The back of a servo motor needs a lid over its encoder that keeps out water jets and lets one 6.5 mm lead through. Heights run backward from the bracket that it closes, which is a 60 mm square with corner recesses of 4.5 mm radius round the machine's bolts at (24.75, 24.75): the encoder fills a radius of 24 up to 14.1, with a plug up to 16.4; M3 threads lie at (-14.5, 25.25) and its quarter turns, screw heads 5.5 mm across and 3 mm high at (16.5, 26.2) and its quarter turns; a 1.5 mm rubber gasket on the bracket, with 5.2 mm holes round the M3 threads, must be squeezed to 1.2. The lead leaves toward -x at 11 through a grommet whose 9.3 mm neck is squeezed into a 9 mm hole, it may reach 30 from the axis, the air inside can near 120 C, and 50,000 are needed a year.

A closed box with bosses and a side hole is a moulding. PBT with 30% glass, V0 grade, takes the heat; one slide forms the grommet's 9 mm hole.

The cover is 18.3 mm deep with 2 mm walls, so its back stands at 19.5 and its inside clears the plug by 1.1 mm. It repeats the bracket's recessed corners, which keeps the way to the machine's bolts open, and has 1 degree of draft.

At each M3 screw a 5 mm ring stands 1.2 mm proud of the rim. It lands on the bracket and stops the gasket's squeeze at a fifth. The screw heads sink into 3.2 mm deep seats at the back. At the bracket's own screws the rim is cut back by 2.2 mm and open to the corner; with the 1.2 mm gap that clears their heads by 0.4 mm and leaves them outside the seal.

The model, in CadQuery:

```python
"""Encoder cover. Its back is at z = 0 and its rim faces +z; the bracket's face is at z = 19.5, so a height in the brief is 19.5 - z."""

from math import radians, tan
import cadquery as cq

SQUARE = 60
RECESS_AT, RECESS_R, LOBE_R = 20.25, 4.5, 3  # corner recesses that clear the bolts
TIE_AT = (16.5, 26.2)  # the bracket's own screws, in a pinwheel
M3_CLEAR = 3.4
CAST_DRAFT, CORE_DRAFT, MOULD_DRAFT = 2, 4, 1
BRACKET_Z, BRACKET_T = 19.5, 4.5
HOLDER_R = 24
GASKET_GAP = 1.2
STOP_D = 5
COVER_H, COVER_WALL, COVER_EDGE = BRACKET_Z - GASKET_GAP, 2, 1
COVER_SCREW_AT, COVER_SCREW_SEAT, COVER_SPOT_D = (-14.5, 25.25), 3.2, 6
COVER_BOSS_R, TIE_BOSS_R, TIE_CORE_D = 4.2, 4.9, 4
HEAD_RELIEF_R, HEAD_RELIEF_H = 3.1, 2.2
GROMMET_Z = 8.5
GROMMET_HOLE = 9


def pinwheel(x, y):
    """A point and its copies at each quarter turn."""
    return [(x, y), (-y, x), (-x, -y), (y, -x)]


def lean(height, angle):
    """How far a drafted wall moves over its height."""
    return height * tan(radians(angle))


def body_outline(inset=0.0):
    """The section that bracket and cover share: a square with recessed corners."""
    side = SQUARE - 2 * inset
    recess_at = RECESS_AT - inset + SQUARE / 4

    def on_lobe(v):
        return max(abs(v.X), abs(v.Y)) > side / 2 - 0.01

    return (
        cq.Sketch()
        .rect(side, side)
        .push(pinwheel(recess_at, recess_at))
        .rect(SQUARE / 2, SQUARE / 2, mode="s")
        .reset()
        .vertices()
        .filter(lambda v: not on_lobe(v))
        .fillet(RECESS_R + inset)
        .reset()
        .vertices()
        .filter(on_lobe)
        .fillet(LOBE_R - inset)
        .reset()
    )


def head_reliefs():
    """Room for the heads of the bracket screws, open at the lobe's two sides."""
    return (
        cq.Sketch()
        .push(pinwheel(TIE_AT[0] - HEAD_RELIEF_R + 5, TIE_AT[1] - HEAD_RELIEF_R + 5))
        .rect(10, 10)
        .reset()
        .vertices()
        .fillet(HEAD_RELIEF_R)
        .reset()
    )


COVER_INSET = lean(BRACKET_T, CAST_DRAFT)


def cover_room(inset=0.0):
    """The cover's inside, with a boss at each screw; the inset is zero at the rim."""
    return (
        body_outline(COVER_INSET + COVER_WALL + inset)
        .push(pinwheel(*TIE_AT))
        .circle(TIE_BOSS_R + inset, mode="s")
        .reset()
        .push(pinwheel(*COVER_SCREW_AT))
        .circle(COVER_BOSS_R + inset, mode="s")
        .reset()
        .push(pinwheel(COVER_SCREW_AT[0] - 2.5, COVER_SCREW_AT[1] + 1.5))
        .circle(2.5 + inset, mode="s")
        .reset()
        .clean()
        .vertices()
        .fillet(1.5 - inset)
        .reset()
    )


def cones(points, z, r_low, r_high, height):
    """An upright cone at each point, with its base at z."""
    cone = cq.Solid.makeCone(r_low, r_high, height, cq.Vector(0, 0, z))
    return cq.Workplane("XY").pushPoints(points).eachpoint(cone)


rim, floor = cq.Location((0, 0, COVER_H)), COVER_H - HEAD_RELIEF_H

body = (
    cq.Workplane("XY")
    .placeSketch(
        body_outline(COVER_INSET + lean(COVER_H, MOULD_DRAFT)),
        body_outline(COVER_INSET).moved(rim),
    )
    .loft(ruled=True)
    .faces("<Z")
    .edges()
    .fillet(COVER_EDGE)
)
room = (
    cq.Workplane("XY")
    .placeSketch(
        cover_room(lean(COVER_H - COVER_WALL, MOULD_DRAFT)).moved(cq.Location((0, 0, COVER_WALL))),
        cover_room().moved(rim),
    )
    .loft(ruled=True)
    .faces("<Z")
    .edges()
    .fillet(COVER_WALL / 3)
)
reliefs = (
    cq.Workplane("XY", origin=(0, 0, floor))
    .placeSketch(head_reliefs())
    .extrude(HEAD_RELIEF_H, taper=-CORE_DRAFT)
)
grommet_hole = (
    cq.Workplane("YZ", origin=(-HOLDER_R, 0, 0))
    .center(0, GROMMET_Z)
    .circle(GROMMET_HOLE / 2)
    .extrude(-SQUARE / 4)
)

ties, screws = pinwheel(*TIE_AT), pinwheel(*COVER_SCREW_AT)
cover = (
    body.cut(room)
    .cut(reliefs)
    .cut(cones(ties, COVER_WALL, TIE_CORE_D / 2 - lean(floor, MOULD_DRAFT), TIE_CORE_D / 2, floor - COVER_WALL))
    .union(cones(screws, COVER_H, STOP_D / 2, STOP_D / 2 - 0.05, GASKET_GAP))
    .cut(cones(screws, 0, M3_CLEAR / 2 - 0.1, M3_CLEAR / 2 + 0.1, BRACKET_Z))
    .cut(cones(screws, 0, COVER_SPOT_D / 2, COVER_SPOT_D / 2 - 0.1, COVER_SCREW_SEAT))
    .cut(grommet_hole)
)

result = cover
```
